Keeps three groups of cables apart where they pass the batteries of a vehicle that shakes and may turn over. One sits on a frame post at each side, mirrored; 80 a year.

Datum: the lower of two 3.3 mm holes in the post's front face, on its centre line. Distances run inboard and up.
- The second hole is 44 mm up. Both take 4.2 mm tapping screws, 16 mm long, which should enter the post, a steel tube with a 2 mm wall, by 8 mm.
- Cables cross 27.5 mm inboard, at most these: at 46 mm up, a bundle of four 2.5 mm leads; at 30 mm, one main lead of 11 mm; at 3 mm, two motor leads of 6 mm and one of 3 mm.
- The cables already have their lugs and plugs on, so they cannot be threaded through. They are laid before the batteries go in.
- Battery face 40.5 mm inboard; side wall 12.5 mm outboard; a rail 56 mm up.
- No edge may chafe the insulation.

Finished cables can only go in sideways, so each hole opens toward the batteries through a slot a little narrower than the cable. The slots are 2.2 mm for the thin leads, 9.5 mm for the main lead and 5 mm for the motor leads. Cables are pushed in and then stay put; leads thinner than their slot are tied to their neighbours.

The holes are 10, 12 and 17 mm wide, so each group lies loosely.

Acetal is smooth and slightly springy, so it is kind to insulation and needs no lining. At 8 mm thick it gives the cables a broad edge to rest on and leaves the 16 mm screws 8 mm to enter the post, which brings full thread through its 2 mm wall. Square edges on the holes and slots would still chafe a shaking cable, so all of these edges are rounded by 0.5 mm on both faces. The corners where each slot meets its hole and the outline are rounded by 0.8 mm, which lets the smaller round run on past them and along the outline.

The outline is 47 x 64 mm, which stays 3 mm clear of battery and wall. Being flat and cut by laser, with its edges rounded afterwards on both faces, the same piece is turned over for the other side. Two 5 mm holes let the 4.2 mm screws pass freely.

The model, in FreeCAD:

```python
"""Cable comb. The cables are pushed in through its slots, which are a little narrower than the cables.

x runs outboard from the vehicle's middle and y up from the ground; the brief's datum is at (171.5, 242).
"""

import FreeCAD as App
import Part
from FreeCAD import Vector

BODY_W = 406
SIDE_T = 19
INNER_X = BODY_W / 2 - SIDE_T
TUBE = 25
RAIL_X = INNER_X - TUBE / 2
COMB_T = 8
COMB_X = 134
COMB_Z = (232, 296)
COMB_SCREW_Z = (242, 286)
COMB_HOLE = 5
WAY_X, THIN_Z, MAIN_Z, MOTOR_LEAD_Z = 144, 288, 272, 245
COMB_WAYS = ((THIN_Z, 10, 2.2), (MAIN_Z, 12, 9.5), (MOTOR_LEAD_Z, 17, 5))  # height, diameter, slot
COMB_CORNER, COMB_EDGE = 0.8, 0.5  # rounds at the slots' corners and along the edges of both faces, so that no cable chafes

comb = Part.makeBox(INNER_X - 3 - COMB_X, COMB_Z[1] - COMB_Z[0], COMB_T, Vector(COMB_X, COMB_Z[0], 0))
# Only the upright edges have their middle at half the thickness
comb = comb.makeFillet(2, [e for e in comb.Edges if abs(e.CenterOfMass.z - COMB_T / 2) < 0.01])

for z, d, slot in COMB_WAYS:
    hole = Part.makeCylinder(d / 2, COMB_T + 2, Vector(WAY_X, z, -1))
    # Turned so that the cylinder's seam falls in the slot
    hole.rotate(Vector(WAY_X, z, 0), Vector(0, 0, 1), 180)
    comb = comb.cut(hole)
    comb = comb.cut(Part.makeBox(WAY_X - COMB_X + 1, slot, COMB_T + 2, Vector(COMB_X - 1, z - slot / 2, -1)))
for z in COMB_SCREW_Z:
    comb = comb.cut(Part.makeCylinder(COMB_HOLE / 2, COMB_T + 2, Vector(RAIL_X, z, -1)))

# Where each slot meets its hole and the outline
upright = [e for e in comb.Edges if abs(e.CenterOfMass.z - COMB_T / 2) < 0.01]
comb = comb.makeFillet(COMB_CORNER, [e for e in upright for z, d, slot in COMB_WAYS if abs(abs(e.CenterOfMass.y - z) - slot / 2) < 0.01])

# The slots join the holes to the outline, so one round runs along them all
faces = [f for f in comb.Faces if abs(f.CenterOfMass.z - COMB_T / 2) > COMB_T / 4]
comb = comb.makeFillet(COMB_EDGE, [e for f in faces for e in f.OuterWire.Edges])

result = comb
Part.show(result)
```
